- Behind a sweeping robot's rubber bumper runs a square steel tube that takes the knocks. Two of these parts, one on each side, join it to the frame's floor.
- Datum: centre of the 20 × 20 mm tube, seen from the side; back and up are positive.
- The tube's rear face is at 10 back, from 10 below to 10 above. Its corners are rounded to 3, which leaves 14 mm flat.
- The floor is 4 mm steel, its underside 45 up; at this place its front edge is 54 back. Both joints are welded.
- The tube is 380 mm long, and the stays stand 104 to each side of its middle.
- Worst case: the robot drives against a post with both motors at peak, 700 N, and meets it with the tube's end. The near stay then takes 700 N × (190 + 104) / 208 = 990 N, rearward at the tube's height.
- Wet dirt is thrown up from below.
- 4,000 a year.

The load runs rearward and the floor lies above, so the stay is a bracket in bending, in one vertical plane. A flat plate on edge does that best, and laser cutting gives its outline for nothing extra.

I use 4 mm S235, the floor's own thickness, and a slanting arm about 24 mm wide. The worst section is at the floor, where 20 mm of it is welded: 990 N × 45 mm = 44,550 N mm, over 4 × 20² / 6 = 267 mm³, gives 167 MPa. That is 71% of the yield stress.

The front edge covers the tube's full 20 mm of height, so the weld runs along all 14 mm of the flat. The lower corners are rounded to 10. On top a 12 mm tab enters a slot in the floor, which places the stay and stands it square before welding. The same piece serves left and right. Powder coating with the frame keeps the wet off.

CAD program (CadQuery, mm):

```python
"""Crash stay. y points back and z up; the tube's centre, the brief's datum, lies at y = -360, z = 137."""

import cadquery as cq

SIDES = (1, -1)  # for the tube's lower and upper edge

FLOOR_Z = 182
FLOOR_T = 4
FLOOR_FRONT = -318
STAY_TAB = (-302, -290)
CRASH_TUBE = (20, 380)
CRASH_AT = (-360, 137)

y, (low, high) = CRASH_AT[0] + CRASH_TUBE[0] / 2, (CRASH_AT[1] - side * CRASH_TUBE[0] / 2 for side in SIDES)
bends = [(y + 14, low), (STAY_TAB[1] + 4, FLOOR_Z - 14)]

stay = (
    cq.Workplane("YZ")
    .polyline([(y, low), *bends, (STAY_TAB[1] + 4, FLOOR_Z), (FLOOR_FRONT + 8, FLOOR_Z), (y, high)])
    .close()
    .extrude(FLOOR_T / 2, both=True)
    .edges(cq.selectors.NearestToPointSelector((0, *bends[0])) + cq.selectors.NearestToPointSelector((0, *bends[1])))
    .fillet(10)
)
tab = (
    cq.Workplane("YZ")
    .moveTo(sum(STAY_TAB) / 2, FLOOR_Z + FLOOR_T / 2)
    .rect(STAY_TAB[1] - STAY_TAB[0], FLOOR_T)
    .extrude(FLOOR_T / 2, both=True)
)

result = stay.union(tab)
```
